A touch screen is mounted in the plastic control panel of a driverless truck, and the joint needs a frame on the outside. Take the screen's centre as datum.

The panel is 2.5 mm ABS with a trimmed opening of 112 × 82 mm, corners 3.5 mm. The screen's case lies behind it, with four M4 threads at ±64 and ±46 mm. Its glass fills the opening, flush with the panel. The M4 button-head screws go through frame and panel into the case, and must not crush or crack the plastic when a fitter overtightens them.

Below, a key switch's collar comes up to 56 mm under the centre. The frame is seen and touched daily, so no sharp corners. We build 100 trucks a year, one screen each.

The frame's real work is to spread four screw heads over soft plastic. A flat ring of 2 mm DC01 sheet does that and stays stiff between the screws, where a plastic ring would bow. Laser cutting needs no tool, and paint covers the steel.

The opening repeats the panel's, 112 × 82 mm with 3.5 mm corners, so the whole glass stays free to touch. Outside it measures 152 × 110 mm. That leaves 12 mm beside each screw's centre and 9 mm above and below, enough to carry a 7.6 mm head well inside the edge. The half height of 55 mm also stays 1 mm clear of the key switch.

Outer corners are rounded to 6 mm for hands. The screw holes are 4.5 mm, which gives the M4 screws a little play to find the case's threads.

CAD program (CadQuery, mm):

```python
"""Screen bezel."""

import cadquery as cq

SCREEN = (112, 82)
SCREEN_R = 3.5
SCREEN_HOLES = (128, 92)
BEZEL, BEZEL_T, BEZEL_R = (152, 110), 2, 6
CLEAR = {3: 3.4, 4: 4.5, 5: 5.5, 6: 6.6, 8: 9, 10: 11, 12: 13, 16: 17.5}

window = cq.Workplane("XY").rect(*SCREEN).extrude(BEZEL_T).edges("|Z").fillet(SCREEN_R)

result = (
    cq.Workplane("XY")
    .rect(*BEZEL)
    .extrude(BEZEL_T)
    .edges("|Z")
    .fillet(BEZEL_R)
    .cut(window)
    .workplane(origin=(0, 0, 0))
    .rarray(*SCREEN_HOLES, 2, 2)
    .circle(CLEAR[4] / 2)
    .cutThruAll()
)
```
